A robot's head nods on a ball-shaped joint, in front of a neck that turns with a central shaft. Design the left half of the neck's cover; the right half meets it in the middle plane. 100 a year, visible, indoors.

Heights are from the nod axis, distances from the shaft's axis:

- Shaft: 28 mm across, with M3 cross threads at -138 and -84, facing sideways.
- The torso's top ends at -169, in a rim 94 wide and 90 deep. The neck turns 60° each way over it.
- Ball: radius 46, about the nod axis. A snout of 32 radius leaves it forward and nods 15° down; keep 10 mm free under it.
- Behind the ball the neck carries a microphone board, 38 x 36, its underside at 73 and its middle 71 aft. Four microphones on a 26 mm square look up.
- The microphone cable rises inside.

The neck flares at the foot, narrows, leans back behind the ball and ends in a flat-topped fin. At 100 a year such a shape isn't worth a mould, so I print it from PA12 powder, then fill and paint it. Walls are 2.2 mm.

The foot is 47 mm in radius, covers the torso's rim at every angle and ends 2 mm above it, so the neck turns freely. The socket is cut at 48 mm radius, 2 mm clear of the ball. Its rim is rounded by 0.5 mm, because the cut leaves the wall too thin there to print well. In front the neck is open down to -59 mm, which leaves more than the 10 mm asked under the snout at the end of the nod.

Two bosses seat on the shaft and take the M3 screws, with 5 mm of plastic under each head. One more screw joins the halves in the fin. A ledge carries the microphone board 7 mm below the top, and this half has two of the four 4 mm sound holes.

CAD program (CadQuery, mm):

```python
"""Neck left."""

import math
import cadquery as cq

WALL = 2.2
BLUNT = 0.5  # radius on an edge where a cut leaves a wall at a flat angle, too thin to print
NECK = [(-167, 0, 47, 47), (-147, 3, 44, 41), (-128, 2.5, 40, 37.5), (-114, 1, 35, 34), (-98, 0, 31, 31), (-72, 0, 31, 31), (-45, 3, 32, 35), (-15, 22, 32, 36),
        (20, 43, 32, 32), (50, 59, 33, 31), (80, 73, 34, 32)]
NECK_SCREWS = (-138, -84)
BALL_R = 46
THROAT_Z = -59  # the neck is open in front down to here, 16 under the snout at the end of the nod
SHAFT_BODY = 28
CLEAR = {2: 2.4, 2.5: 2.9, 3: 3.4, 4: 4.5, 5: 5.5}
PILOT, BOSS_D, HEAD_ROOM = 2.3, 9, 6.2  # for a tapping screw 2.9 in plastic


def stations(rows, count):
    """Rows at even steps on curves through the given ones, so that a loft through them doesn't bulge."""
    steps = [math.hypot(b[0] - a[0], max(abs(v - u) for u, v in zip(a[1:], b[1:]))) for a, b in zip(rows, rows[1:])]
    rates = [[(v - u) / h for u, v in zip(a, b)] for a, b, h in zip(rows, rows[1:], steps)]
    slopes = [rates[0], *([2 * p * q / (p + q) if p * q > 0 else 0 for p, q in zip(a, b)] for a, b in zip(rates, rates[1:])), rates[-1]]
    out = []
    for i in range(count):
        s, k = i * sum(steps) / (count - 1), 0
        while k < len(steps) - 1 and s > steps[k]:
            s, k = s - steps[k], k + 1
        t, h = s / steps[k], steps[k]
        out.append([(1 + 2 * t) * (1 - t) ** 2 * a + t * (1 - t) ** 2 * h * p + t * t * (3 - 2 * t) * b + t * t * (t - 1) * h * q
                    for a, b, p, q in zip(rows[k], rows[k + 1], slopes[k], slopes[k + 1])])
    return out


FIN_TOP, FIN_Y = NECK[-1][:2]
FIN_SCREW = (62, 40)  # y and z


def neck_body(wall):
    rows = stations(NECK, 22)
    if wall:
        rows[0][0] -= 1
        rows[-1] = [a + (b - a) * wall / (rows[-1][0] - rows[-2][0]) for a, b in zip(rows[-1], rows[-2])]
    wires = [
        cq.Wire.makeEllipse(
            b - 1.2 * wall, a - 1.05 * wall,
            cq.Vector(0, y, z), cq.Vector(0, 0, 1), cq.Vector(1, 0, 0),
            rotation_angle=90,
        )
        for z, y, a, b in rows
    ]
    return cq.Workplane(obj=cq.Solid.makeLoft(wires))


seats = [(0, z) for z in NECK_SCREWS]

# bosses that seat on the neck shaft
bosses = cq.Workplane("YZ").pushPoints(seats).circle(BOSS_D / 2 + 1).extrude(60, both=True)
fin_boss = cq.Workplane("YZ").moveTo(*FIN_SCREW).circle(BOSS_D / 2).extrude(60, both=True)

# ledges under the microphone board
ledges = (
    cq.Workplane("XY", origin=(0, 0, FIN_TOP - 9))
    .pushPoints([(-30, FIN_Y - 2), (30, FIN_Y - 2)])
    .rect(30, 20)
    .extrude(2)
)

room = neck_body(WALL).cut(bosses).cut(fin_boss).cut(ledges)

ball = (
    cq.Workplane("XY")
    .sphere(BALL_R + 2)
    .rotate((0, 0, 0), (0, 0, 1), 20)
    .rotate((0, 0, 0), (0, 1, 0), 90)
)

cover = neck_body(0).cut(ball)
cover = (
    cover.edges()
    .filter(lambda e: e.geomType() == "BSPLINE" and e.positionAt(0.5).Length < BALL_R + 2.1)
    .fillet(BLUNT)  # the rim of the ball's socket
)
cover = cover.cut(room)
cover = cover.cut(cq.Workplane("XY").circle(SHAFT_BODY / 2).extrude(-200))

# room for the head to nod, and for a finger under it
cover = cover.cut(
    cq.Workplane("XY", origin=(0, -10 - 60 / 2, THROAT_Z)).box(90, 60, 70, centered=(True, True, False))
)

# neck screws, from both sides
for s in (-1, 1):
    screws = cq.Workplane("YZ", origin=(s * 60, 0, 0)).pushPoints(seats)
    cover = cover.cut(screws.circle(HEAD_ROOM / 2).extrude(-s * (60 - SHAFT_BODY / 2 - 5)))
    screws = cq.Workplane("YZ", origin=(s * 60, 0, 0)).pushPoints(seats)
    cover = cover.cut(screws.circle(CLEAR[3] / 2).extrude(-s * 50))

# fin screw
for d, depth in ((HEAD_ROOM, 50), (CLEAR[3], -4), (PILOT, -14.5)):
    cover = cover.cut(
        cq.Workplane("YZ", origin=(4, 0, 0)).moveTo(*FIN_SCREW).circle(d / 2).extrude(depth)
    )

# microphone holes
cover = cover.cut(
    cq.Workplane("XY", origin=(0, FIN_Y - 2, FIN_TOP + 1))
    .rarray(26, 26, 2, 2)
    .circle(4 / 2)
    .extrude(-(WALL + 2))
)

# the left half
result = cover.intersect(cq.Workplane("XY").box(100, 300, 400, centered=(False, True, True)))
```
